One slim bar joins the turning arc at a wearer's wrist to the load cell that carries the hand.

Datum: the forearm's axis and the arc's mid-plane, with x toward the fingers. The arc is 17 mm wide. It offers a flat seat facing the wrist, 36.5 mm from the axis, with two M3 threads at x 0, 4.5 mm either side of centre. The load cell starts at x 48. It is 18 mm wide and faces outward at 32.5 mm from the axis, with M3 threads at x 52 and 60, ±4.5 mm. Only its first 16 mm may be touched; beyond that its face lies 0.3 mm lower.

The wrist needs everything within 29 mm of the axis. The fixed forearm housing stands at 38 mm radius, up to x 16, and the bar turns past it. The load is 19 N at x 90, with a 3 N m twist at peak. We will order 150 a year.

The bar lies in a gap 9 mm deep, between wrist and housing, so I want a stiff metal in a flat section. It is milled from 7075-T6 plate, 6 mm thick, and occupies 30.5 to 36.5 mm from the axis.

Both ends are 18 mm wide, for two screws side by side. At the arc that puts the outer corners at 37.6 mm radius, just inside the 38 mm housing, so the end could hardly be wider.

The shank narrows to 11 mm. Bending there is 19 N × 73.5 mm / 66 mm³ = 21 MPa. The 3 N m twist adds about 31 MPa of shear. Both are low for this alloy.

The cell's face lies 4 mm inside the arc's seat, so the far end is stepped to 4 mm thick and rests flat on the cell. It stops 16.5 mm along. All six screws are countersunk: the arc's from the wrist's side, the cell's from outside.

The model, in CadQuery:

```python
"""Wrist rod; x from the arc's mid-plane toward the fingers, y across the bar, z outward from its inner face, which lies 30.5 mm from the forearm's axis."""

import math
import cadquery as cq

CLEAR = 3.4  # M3
SINK = 6.72  # ISO10642 M3 head
HAND_CELL_ALONG = (4, 12)
HAND_CELL_ACROSS = (-4.5, 4.5)
CELL_PAD = 16
ARC_W = 17
ROD_T = 6
ROD_W = 11
ROD_HEAD = 18
ROD_SCREW = 4.5
ROD_END_T = 4  # where it lies on the load cell
HAND_CELL_X = 48


def tangents(circles):
    """The straight runs of a closed line laid round circles (x, y, r) in turn: to the left round r > 0, to the right round r < 0."""
    runs = []
    for (x0, y0, r0), (x1, y1, r1) in zip(circles, [*circles[1:], circles[0]]):
        heading = math.atan2(y1 - y0, x1 - x0) - math.asin((r1 - r0) / math.hypot(x1 - x0, y1 - y0))
        right = (math.sin(heading), -math.cos(heading))
        runs.append(((x0 + right[0] * r0, y0 + right[1] * r0), (x1 + right[0] * r1, y1 + right[1] * r1)))
    return runs


def rod_outline():
    """A shank with a head under the arc and one on the load cell."""
    x, head, shank, step, end = ARC_W / 2, ROD_HEAD / 2, ROD_W / 2, HAND_CELL_X, HAND_CELL_X + CELL_PAD + 0.5
    side = [(2 - x, 2 - head, 2), (x - 3, 2 - head, 2), (x + 8, -shank - 6, -6), (step - 9, -shank - 6, -6), (step + 1, 2 - head, 2), (end - 2, 2 - head, 2)]
    runs = tangents(side + [(x, -y, r) for x, y, r in side[::-1]])
    outline = cq.Workplane("XY").moveTo(*runs[0][0])
    for (_, b), (c, _) in zip(runs, [*runs[1:], runs[0]]):
        outline = outline.lineTo(*b).tangentArcPoint(c, relative=False)
    return outline.close()


CELL_POINTS = [(HAND_CELL_X + x, y) for x in HAND_CELL_ALONG for y in HAND_CELL_ACROSS]

cell_recess = (
    cq.Workplane("XY", origin=(HAND_CELL_X - 0.5, 0, 0))
    .box(100 - HAND_CELL_X + 0.5, 2 * ROD_HEAD, ROD_T - ROD_END_T, centered=(False, True, False))
)

wrist_rod = (
    rod_outline()
    .extrude(ROD_T)
    .cut(cell_recess)
    .faces("<Z")
    .workplane(origin=(0, 0, 0))
    .pushPoints([(0, -ROD_SCREW), (0, ROD_SCREW)])
    .cskHole(CLEAR, SINK, 90)
    .faces(">Z")
    .workplane(origin=(0, 0, 0))
    .pushPoints(CELL_POINTS)
    .cskHole(CLEAR, SINK, 90)
)

result = wrist_rod
```
